We need a screw cap that keeps water out of a drone's charging socket down to 3 m. Take the socket's flange face as z=0. From there an M20 x 1 male thread runs up to z=6, followed by a plain nose 18 mm in diameter that ends at z=7.8 and has a 14 mm bore. A loose rubber disc, 20 mm across and 1.5 mm thick, seals on the nose's rim and must stay in the cap when it is off. The flange is 25 mm across and may serve as a stop. A flat rubber strap, 1.5 mm thick with a 23.8 mm hole, keeps the cap on the hull; its underside lies at z=1.2, and the cap must turn freely in it. Crews open the cap by hand before every charge. Quantity: 20 a year.

The cap is round throughout and needs a clean fine thread, so I turn it from acetal bar. Acetal doesn't corrode and runs smoothly on a plastic or metal thread.

It bottoms on the socket's flange, so the hand that closes it can't crush the seal. The inner face lies 9 mm up and the nose ends at 7.8, which leaves 1.2 mm for a 1.5 mm disc: 20% squeeze every time. Behind the thread a relief of 20.4 mm diameter, 2.5 mm long, gives the tool its run-out and traps the 20 mm disc.

The strap sits in a groove 1.85 mm wide with a 23.4 mm floor, loose enough for the cap to turn. That leaves 1.7 mm of wall outside the thread's major diameter. The body is 27 mm across and 12 mm high, with a chamfered top edge and a small dimple in the top.

The rim is smooth, so the disc gets silicone grease before it goes in, and again whenever it has dried. A dry disc holds the cap too fast for wet fingers. The squeezed disc presses on the nose with about 140 N at 8 mm radius; at a dry friction of 1 it drags with 1.1 N m, and at a finger friction of 0.3 that takes a pinch of 1.1 / (0.3 x 0.027) = about 140 N. Greased, at a friction of about 0.13, it drags with 140 x 0.008 x 0.13 = about 0.15 N m, and a pinch of about 19 N opens the cap.

CAD program (CadQuery, mm):

```python
"""Port cap."""

import cadquery as cq

CAP_D = 27
CAP_L = 12
CAP_THREAD = 20
CAP_DEEP = 9  # squeezes the disc by 20%; silicone grease on the disc lets wet fingers open the cap
CAP_GROOVE_D, CAP_GROOVE_Z, CAP_GROOVE_W, CAP_EDGE = 23.4, 1.2, 1.85, 1.2
CAP_RELIEF_D = 20.4
CAP_RELIEF_W = 2.5
CAP_DIMPLE = 3


def turned(points):
    """Round piece from its half section, as (radius, z)."""
    return cq.Workplane("XZ").polyline(points).close().revolve(360, (0, 0), (0, 1))


r, groove_top = CAP_D / 2, CAP_GROOVE_Z + CAP_GROOVE_W
cap = turned([
    (CAP_THREAD / 2, 0),
    (r, 0),
    (r, CAP_GROOVE_Z),
    (CAP_GROOVE_D / 2, CAP_GROOVE_Z),
    (CAP_GROOVE_D / 2, groove_top),
    (r, groove_top),
    (r, CAP_L - CAP_EDGE),
    (r - CAP_EDGE, CAP_L),
    (CAP_DIMPLE / 2, CAP_L),
    (0, CAP_L - CAP_DIMPLE / 2),
    (0, CAP_DEEP),
    (CAP_RELIEF_D / 2, CAP_DEEP),
    (CAP_RELIEF_D / 2, CAP_DEEP - CAP_RELIEF_W),
    (CAP_THREAD / 2, CAP_DEEP - CAP_RELIEF_W),
])

result = cap
```
